A rigid saddle presses on the back of a pianist's finger in a motorised trainer. The skin needs something soft in between.

- The saddle's seat is a hollow of 11 mm radius along the finger, open over about 93° of arc.
- The seat is about 30 mm long at its crown, 20 mm at 40° to either side and 14 mm along its lower edges. The part may overhang its ends by 1 mm.
- The part is glued into the seat.
- Fingers are 15 to 23 mm thick and are held by a strap from below.
- The finger presses with 10 N in work, in four cycles a second for 30 minutes, and with 30 N in a knock.
- The part must not let the finger sink in so far that the stroke is lost.
- Warm, damp skin; 40 a year.

Closed in by a strap and moved at 4 Hz, the finger should feel the saddle's motion and not its edges. Thin foam does that where it lies: 1.5 mm softens the contact but leaves little depth in which to lose stroke.

The pad is cut flat from sheet and bends into the seat by hand. It lines 80° of the arc, so about 6° of bare seat remains on each side and the foam does not curl over the rim. It is 30 mm long in the middle, and 5 mm cut off each corner at 45° leaves 20 mm along its two sides.

This shape follows the seat. A rectangle 18 mm long would leave 30 - 18 = 12 mm of hard seat bare at the crown, and skin that bulges past the foam would meet the saddle's end edges. A rectangle 30 mm long would stand out by (30 - 20) / 2 = 5 mm at each end of its sides, where 1 mm is allowed. The cut corners keep to the seat's round ends within about half a millimetre.

The pad is 27 mm long on average. Over the chord of 14 mm, 10 N gives 10 / (14 × 27) = 0.026 MPa, and a 30 N knock 0.08 MPa. Soft cushion foam would lie flat under that. The sheet must be closed-cell polyethylene foam of about 45 kg/m³, which gives about a quarter of its thickness at 0.05 MPa and half at 0.12 MPa. By proportion that is an eighth in work and a third in a knock: the finger sinks in by some 0.2 mm and 0.5 mm. Its closed cells also keep sweat out. The blank has straight edges and no holes, so a worn pad is quickly replaced.

The part in build123d (millimetres):

```python
"""Finger pad."""

from math import cos, radians, sin
from build123d import *

Z = Vector(0, 0, 1)
SUBTRACT = Mode.SUBTRACT
SEAT_R, CUFF_PAD_T, CUFF_PAD_SPAN, CUFF_PAD_ARC = 11, 1.5, (12.7, 42.7), 80  # the span is that of the seat's crown
CUFF_PAD_CORNER = 5  # cut off at 45 degrees
KEY_HOLE = 5


def polar(length, angle):
    return Vector(length * cos(radians(angle)), length * sin(radians(angle)))


def sector(radius, thickness, angle):
    """The edge view of a pad that lines a round seat, centred on +y."""
    return Face(Wire([
        *(Edge.make_three_point_arc(*(polar(r, 90 + k * angle / 2) for k in (-1, 0, 1))) for r in (radius, radius - thickness)),
        *(Edge.make_line(polar(radius, 90 + k * angle / 2), polar(radius - thickness, 90 + k * angle / 2)) for k in (-1, 1))]))


def bore(at, way, diameter, depth):
    """A round hole's room, from a point along a direction."""
    return Solid.make_cylinder(diameter / 2, depth, Plane(at, z_dir=way))


def lining(radius, thickness, angle, length, holes=()):
    """Foam on a round seat; holes are (angle from the middle, place along it)."""
    with BuildPart() as pad:
        extrude(sector(radius, thickness, angle), length, dir=Z)
        for turn, along in holes:
            add(bore(polar(radius + 1, 90 - turn) + Z * along, polar(1, 270 - turn), KEY_HOLE, thickness + 2), mode=SUBTRACT)
    return pad.part


FINGER_PAD = (SEAT_R, CUFF_PAD_T, CUFF_PAD_ARC, CUFF_PAD_SPAN[1] - CUFF_PAD_SPAN[0])

def make_finger_pad():
    """Its corners are cut off, as the seat is shorter toward its sides."""
    with BuildPart() as pad:
        add(lining(*FINGER_PAD))
        for turn in (-CUFF_PAD_ARC / 2, CUFF_PAD_ARC / 2):
            with BuildSketch(Plane((0, 0, 0), x_dir=Z, z_dir=polar(1, 90 + turn))), Locations((0, 0), (FINGER_PAD[-1], 0)):
                RegularPolygon(CUFF_PAD_CORNER, 4)
            extrude(amount=SEAT_R + 1, mode=SUBTRACT)
    return pad.part


result = make_finger_pad()
```
